A robot's chassis needs a removable rear end, 404 mm wide between its side panels, that also carries an 80 mm fan with holes on a 71.5 mm square and its rain hood on two M4 screws 98 apart; 200 a year, in rain. Heights count from the robot's underside and sides as seen from behind: the fan's centre is 55 right and 58 up, a 22 mm switch 22 left and 70 up, a 16 mm charging socket 22 left and 34 up, and two 12 mm fuse holders 62 left at 70 and 34. It screws up to M4 nuts in the floor at ±100, 12 in from its face; M3 screws enter through the deck's skirt at ±60 and ±180, 107 up, the skirt's edge being at 101, and one M4 from each side panel, 18 up and 12 in.

Screws arrive from below, from behind and from both sides, so the cover is one 5052 sheet with a foot and two side flanges, each 22 mm, bent inward. Laser cutting makes all the panel holes in the same step, and powder coating protects it from the rain.

The sheet is 2 mm thick and takes clinch nuts, because nobody can reach a loose nut behind a closed end. Its top edge is 113 mm up, 12 behind the skirt, so water runs off the skirt outside it. The cover comes in low and is pushed up into place.

Seven slots, 8 mm wide, follow the fan's circle and give about 3,200 mm² of inlet. The switch's hole has a notch that keeps it from turning.

The part in build123d (millimetres):

```python
"""Rear cover. Carries the fan with its hood, the main switch, the charge socket and two fuses.

The origin is on the ground under the robot's middle, 50 below its underside; x runs to the robot's left, y to its rear and z up.
"""

from build123d import *

X, Y, Z = Vector(1, 0, 0), Vector(0, 1, 0), Vector(0, 0, 1)
SIDES = (1, -1)  # left, right
ENDS = (-1, 1)  # front, rear
CLEAR = {3: 3.4, 4: 4.5, 6: 6.6}
CLINCH = {3: (4.2, 6.3, 1.5), 4: (5.4, 7.9, 2)}  # hole, body, height
THIN = 2
THICK = 3
CHASSIS_W = 410
CHASSIS_L = 630
CHASSIS_Z = 50
COVER_TOP = 163  # an end cover drops out from behind the deck's skirt
NOSE_SCREW_Z, NOSE_SCREW_PITCH, NOSE_SCREWS = 157, 40, 10
PANEL_T = 3
PANEL_X = CHASSIS_W / 2 - PANEL_T
FLANGE, RELIEF = 22, 2
COVER_Y = CHASSIS_L / 2 - THIN
COVER_FOOT_X, COVER_FOOT_Y = 100, COVER_Y - 12
PANEL_LOW_Z = 68
FAN_HOLES = 71.5
FAN_AT = (-55, 108)
GRILLE_SLOT_W, GRILLE_PITCH, GRILLE_SLOTS = 8, 10.5, (34, 62, 72, 76, 72, 62, 34)
HOOD_DEEP = 18
HOOD_HOLES = 98
HOOD_SEAT = 1.2
PANEL_HOLE, PANEL_NOTCH, SWITCH_AT = 22.3, (3.2, 12.95, 1.3), (22, 120)  # IEC 60947-5-1; the notch: width, reach from the middle, corner
CHARGE_HOLE = 16.2
CHARGE_AT = (22, 84)
BOARD_FUSE_HOLE = 12.3
BOARD_FUSE_AT = (62, 120)
CHARGE_FUSE_AT = (62, 84)


def at(point, way, across=None):
    return Location(Plane(origin=point, z_dir=way, x_dir=across))


def beneath(places, depth):
    """The places on the far face of what is so thick, looking the other way."""
    return [place * Location((0, 0, -depth), (180, 0, 0)) for place in places]


def corners(width, length):
    return [(i * width / 2, j * length / 2) for i in SIDES for j in ENDS]


def flat_at(points, z, way):
    return [at((x, y, z), way) for x, y in points]


COVER_FOOT_HOLES = [(side * COVER_FOOT_X, end * COVER_FOOT_Y) for end in ENDS for side in SIDES]
NOSE_X = [(k - (NOSE_SCREWS - 1) / 2) * NOSE_SCREW_PITCH for k in range(NOSE_SCREWS)]
NOSE_SCREW_AT = {end: [at((x, end * CHASSIS_L / 2, NOSE_SCREW_Z), end * Y) for x in NOSE_X[:: 1 if end < 0 else 3]] for end in ENDS}
PANEL_LOW_AT = [at((side * CHASSIS_W / 2, end * COVER_FOOT_Y, PANEL_LOW_Z), side * X) for end in ENDS for side in SIDES]
FAN_PLACE, SWITCH_PLACE, CHARGE_PLACE, *FUSE_PLACES = (at((x, COVER_Y, z), Y, -X) for x, z in (FAN_AT, SWITCH_AT, CHARGE_AT, BOARD_FUSE_AT, CHARGE_FUSE_AT))
HOOD_EARS = [(side * HOOD_HOLES / 2, 0) for side in SIDES]
HOOD_SCREW_AT, HOOD_NUT_AT = ([FAN_PLACE * place for place in flat_at(HOOD_EARS, z, way)] for z, way in ((HOOD_SEAT + HOOD_DEEP, Z), (-THIN, -Z)))
FAN_SCREW_AT = [FAN_PLACE * Pos(x, y) for x, y in corners(FAN_HOLES, FAN_HOLES)]


def folded(plane, line, thickness, radius=None):
    """The section of a sheet that lies on the left of a line, bent at each corner with that inner radius (one thickness if none is given)."""
    points = [Vector(p) for p in line]
    ways = [(b - a).normalized() for a, b in zip(points, points[1:])]
    turns = list(zip(ways[:1] + ways, ways + ways[-1:]))
    others = [p + Z.cross(a + b) * (thickness / (1 + a.dot(b))) for p, (a, b) in zip(points, turns)]
    with BuildSketch(plane, mode=Mode.PRIVATE) as section:
        with BuildLine():
            Polyline(*points, *reversed(others), close=True)
        make_face()
        for point, other, (a, b) in list(zip(points, others, turns))[1:-1]:
            for corner, more in zip((other, point) if a.cross(b).Z > 0 else (point, other), (0, thickness)):
                fillet(section.vertices().sort_by_distance(corner)[0], (radius or thickness) + more)
    return section.sketch


def holes(places, d, depth=2 * THICK):
    with Locations(*places):
        Hole(d / 2, depth)


def switch_hole(place):
    """The hole for a 22 mm control, with the notch that keeps it from turning."""
    with BuildSketch(place, mode=Mode.PRIVATE) as outline:
        Circle(PANEL_HOLE / 2)
        RectangleRounded(*PANEL_NOTCH, align=(Align.CENTER, Align.MIN))
    extrude(outline.sketch, 2 * THICK, both=True, mode=Mode.SUBTRACT)


def end_cover(end):
    """The plate that closes one end, with a foot under the tray and a flange for each side panel."""
    top, low, y = COVER_TOP, CHASSIS_Z + 2 * THIN + RELIEF, COVER_Y
    foot = [(end * (y - FLANGE), CHASSIS_Z), (end * y, CHASSIS_Z), (end * y, top)]
    wings = [(PANEL_X, end * (y - FLANGE)), (PANEL_X, end * y), (-PANEL_X, end * y), (-PANEL_X, end * (y - FLANGE))]
    extrude(folded(Plane.YZ, foot[::end], THIN), PANEL_X - 2 * THIN - RELIEF, both=True)
    extrude(folded(Plane.XY.offset(low), wings[::end], THIN), top - low, dir=Z)
    holes(beneath(NOSE_SCREW_AT[end], THIN), CLINCH[3][0])
    holes(beneath(PANEL_LOW_AT, PANEL_T), CLINCH[4][0])
    holes(flat_at(COVER_FOOT_HOLES, CHASSIS_Z, Z), CLEAR[4])


with BuildPart() as cover:
    end_cover(1)
    switch_hole(SWITCH_PLACE)
    holes([CHARGE_PLACE], CHARGE_HOLE)
    holes(FUSE_PLACES, BOARD_FUSE_HOLE)
    holes(FAN_SCREW_AT, CLEAR[4])
    holes(HOOD_NUT_AT, CLINCH[4][0])
    with BuildSketch(FAN_PLACE):
        for k, length in enumerate(GRILLE_SLOTS):
            with Locations((0, (k - len(GRILLE_SLOTS) // 2) * GRILLE_PITCH)):
                SlotOverall(length, GRILLE_SLOT_W)
    extrude(amount=-THIN, mode=Mode.SUBTRACT)

result = cover.part
```
